- Lets a toy jet of 53 g stand and roll on floors and tables; it turns freely, without steering or drive.
- Axle: a fixed steel pin, 1.5 mm across, 5.5 above the floor.
- It runs between two cheeks 3.5 apart at the axle. The leg's underside is 6.2 above the axle.
- A flat fall from 1 m puts roughly 17 N on each wheel.
- Dust and carpet fibres get in; nobody will oil it.
- 600,000 a year.

The axle's height sets the diameter at 11, which leaves 0.7 under the leg. PP suits a dry steel pin, and it bends before it cracks.

The bore is 1.7, so 0.2 of play keeps the wheel free with some dust in it. The hub is 3 wide between cheeks 3.5 apart. It stands proud of the 2.2 wide rim, so only the small hub faces can rub and the rim stays clear of the cheeks.

Three spokes, 1.3 square, join a hub of 4 to a rim 1.1 thick. All walls are then close to the same thickness and cool evenly, with less weight than a disc. The price is a rim that flexes between spokes: the 17 N of a hard fall may leave it slightly bent, which drop tests must show.

The mould parts in the middle plane, with a pin for the bore. The tread's edges are rounded to 0.6.

The part in FreeCAD (millimetres):

```python
"""Wheel, drawn lying flat: the axle runs along z, and the origin is the wheel's centre."""

import FreeCAD as App
import Part
from FreeCAD import Vector

WHEEL_D, WHEEL_W, RIM_T, WHEEL_HUB_D, WHEEL_HUB_W, SPOKE_W, SPOKES = 11, 2.2, 1.1, 4, 3, 1.3, 3
AXLE_D = 1.5
AXLE_PLAY = 0.2


def make_wheel():
    rim = Part.makeCylinder(WHEEL_D / 2, WHEEL_W, Vector(0, 0, -WHEEL_W / 2))
    rim = rim.makeFillet(0.6, [e for e in rim.Edges if isinstance(e.Curve, Part.Circle)])
    rim = rim.cut(Part.makeCylinder(WHEEL_D / 2 - RIM_T, WHEEL_W + 2, Vector(0, 0, -WHEEL_W / 2 - 1)))

    bore_r = (AXLE_D + AXLE_PLAY) / 2
    hub = Part.makeCylinder(WHEEL_HUB_D / 2, WHEEL_HUB_W, Vector(0, 0, -WHEEL_HUB_W / 2))
    hub = hub.cut(Part.makeCylinder(bore_r, WHEEL_HUB_W + 2, Vector(0, 0, -WHEEL_HUB_W / 2 - 1)))
    bore_edges = [e for e in hub.Edges
                  if isinstance(e.Curve, Part.Circle) and abs(e.Curve.Radius - bore_r) < 0.01]
    hub = hub.makeChamfer(0.2, bore_edges)

    spoke_l = (WHEEL_D - WHEEL_HUB_D) / 2 - RIM_T + 0.6
    spoke_x = (WHEEL_HUB_D + WHEEL_D - 2 * RIM_T) / 4
    spoke = Part.makeBox(spoke_l, SPOKE_W, SPOKE_W,
                         Vector(spoke_x - spoke_l / 2, -SPOKE_W / 2, -SPOKE_W / 2))
    spokes = [spoke.rotated(Vector(0, 0, 0), Vector(0, 0, 1), i * 360 / SPOKES) for i in range(SPOKES)]

    return hub.multiFuse([rim] + spokes).removeSplitter()


result = make_wheel()
Part.show(result)
```
